Six beams hang the floor of a simulator cabin from its rim. Each stands in an upright plane and starts under a rim tube 100 mm wide, which it crosses at 26° in plan. From that point, taken as datum, the outer face of the floor frame is 1,018 mm away, at 55° to the beam's plane. The frame has an upper beam from 525 to 565 mm below the datum and a lower one from 760 to 800 mm below, with 70 mm of free depth between them behind the face. Belly sheets are welded to one or both flanks. Each beam must take 8.5 kN vertically when a loaded cabin hits its end stops. It is in view and within reach of hands. Neighbours are welded aluminium, and 12 are made a year.

Rim and floor lie far apart in height and sideways, so the beam is a sloping tie. One piece of 15 mm 6061-T6 plate, laser cut, gives the bent ends and openings without extra joints.

The line from head to foot falls at about 33°, so the pull is 8.5 / sin 33° = 15.6 kN. It enters at the top edge of the 240 mm deep web and leaves near the bottom edge, so near the ends one chord, about 38 mm wide, takes nearly all of it: 15,600 / (38 × 15) = 27 MPa.

The head is 70 mm long where it meets the rim. At the foot a tongue 194 mm high slips between the two frame beams, locates the beam for welding and ties both levels together. Eight triangular windows with 10 mm corner radii take out weight and leave 34 mm bars. Edges get a 0.3 mm chamfer on the router.

The tongue reaches 60 mm behind the frame's face, measured along the beam, which takes up about 53 of the 70 mm of free depth. Below the web it is a neck 65.5 mm wide and 70 mm long. The pull's line meets the tongue at half its height, so the lower frame beam takes about half of the level part, 8.5 / tan 33° / 2 = 6.5 kN. That bends the neck with 6,500 × 70 / (15 × 65.5² / 6) = 42 MPa. A tongue that reached only 19 mm behind the face would have a neck 24.5 mm wide, and the same sum gives 303 MPa, while 6061-T6 yields at about 240 MPa, and at much less beside a weld. The tongue is 1 mm lower than its gap of 195 mm, so that it slips in. Its tip crosses the mitre at the frame's corner, so the frame's welder is asked to grind the seams there flush inside the gap before the beam goes in.

The part in build123d (millimetres):

```python
"""Perforated beam. It hangs keel and deck, the floor frame's lower and upper beams, from the rim; a tongue at its foot goes in between them.

x runs level from the datum toward the floor frame, y up, and z across the plate from its middle. The datum under the rim lies at y = 160.
"""

import math
from collections import namedtuple
from build123d import *

Section = namedtuple("Section", "w h wall")  # box tube, w in the plane of its mitres; round tube has no h


def spun(point, angle):
    return Vector(point).rotate(Axis.Z, angle)


def level(point, z):
    return Vector(point.X, point.Y, z)


UP = Vector(0, 0, 1)
EDGE_BREAK, COVERED_D = 0.3, 25  # the chamfer on cut edges that a hand meets, and the largest hole that goes without
PLATE_T, AXIS_H = 25, 115  # with NODE_T they add up to the height of the rim's underside
NODE_T = 20
FRAME = Section(80, 40, 5)
RIM_LOW = AXIS_H + PLATE_T + NODE_T
DECK_TOP = -365
KEEL_LOW = -640
DECK_LOW = DECK_TOP - FRAME.h
KEEL_TOP = KEEL_LOW + FRAME.h
RIM_A, RIM_B = Vector(1870, 330), spun((1745, -480), 60)  # two corners of the rim tubes' centre line; the beam starts between them
DECK_A = Vector(1460, 90)  # the corner of the floor frame's centre line that the beam points at
BEAM_T, BEAM_AT, BEAM_HEAD, BEAM_DEEP, BEAM_WEB, BEAM_BAYS = 15, 140, 35, 240, 34, 4  # perforated beams
TONGUE_REACH, TONGUE_PLAY = 60, 0.5  # how far the tongue goes behind the frame's face, along the beam; its play above and below
WINDOW_R = 10


def window(points, bar):
    """A rounded window between bars that lie on a triangle's sides."""
    with BuildSketch() as sketch:
        with BuildLine():
            Polyline(*points, close=True)
        make_face()
        offset(amount=-bar / 2, kind=Kind.INTERSECTION)
        fillet(sketch.vertices(), WINDOW_R)
    return sketch.sketch


def outline(points):
    with BuildSketch() as sketch:
        with BuildLine():
            Polyline(*points, close=True)
        make_face()
    face = sketch.sketch.face()
    return face if face.normal_at().Z > 0 else -face


def open_rims(face):
    """A plate's windows, then its outline; holes of up to COVERED_D are left out."""
    windows = [wire for wire in face.inner_wires() if wire.length > math.pi * COVERED_D]
    return [*sorted(windows, key=lambda wire: wire.bounding_box().center().X), face.outer_wire()]


def cut_edges(part):
    return [edge for face in part.faces().filter_by(Plane.XY) for wire in open_rims(face) for edge in wire.edges()]


def plate(face, thickness, broken=False):
    """A flat piece, half of its thickness to each side of its plane."""
    with BuildPart() as part:
        extrude(face, thickness / 2, both=True)
        if broken:
            chamfer(cut_edges(part), EDGE_BREAK)
    return part.part


SIDE_WAY = (RIM_A - RIM_B).normalized()
SIDE_OUT = UP.cross(SIDE_WAY)


def on_side(along, z, out=0):
    return level(RIM_B + SIDE_WAY * along + SIDE_OUT * out, z)


FRAME_IN = FRAME.w / 2


def upright(origin, way):
    """An upright plane through origin: x along way, y up."""
    return Plane(level(origin, 0), level(way, 0), level(way, 0).cross(UP))


BEAM_START = on_side(BEAM_AT, 0)
BEAM_PLANE = upright(BEAM_START, DECK_A - BEAM_START)
BEAM_L = (DECK_A - BEAM_START).length

slant = abs(BEAM_PLANE.x_dir.dot(spun((1, 0), 60)))
wall = BEAM_L - (FRAME_IN + BEAM_T / 2 * math.sqrt(1 - slant**2)) / slant - 0.2
knee, tongue = DECK_TOP + 75, BEAM_L - FRAME_IN / slant + TONGUE_REACH
tongue_top, tongue_low = DECK_LOW - TONGUE_PLAY, KEEL_TOP + TONGUE_PLAY
top, low = (Vector(BEAM_HEAD, RIM_LOW), Vector(wall, knee)), (Vector(-BEAM_HEAD, RIM_LOW - BEAM_DEEP), Vector(wall, knee - BEAM_DEEP))
with BuildSketch() as face:
    add(outline([(-BEAM_HEAD, RIM_LOW), top[0], top[1], (wall, tongue_top), (tongue, tongue_top), (tongue, tongue_low), (wall, tongue_low), low[1], low[0]]))
    inset = Vector(0, BEAM_WEB * 0.7)
    tops = [top[0] + (top[1] - top[0]) * (k / BEAM_BAYS * 0.98) - inset for k in range(BEAM_BAYS + 1)]
    lows = [low[0] + (low[1] - low[0]) * (0.04 + k / BEAM_BAYS * 0.92) + inset for k in range(BEAM_BAYS + 1)]
    for k in range(BEAM_BAYS):
        add(window([tops[k], lows[k], tops[k + 1]], BEAM_WEB), mode=Mode.SUBTRACT)
        add(window([lows[k], lows[k + 1], tops[k + 1]], BEAM_WEB), mode=Mode.SUBTRACT)

result = plate(face.sketch, BEAM_T, broken=True)
```
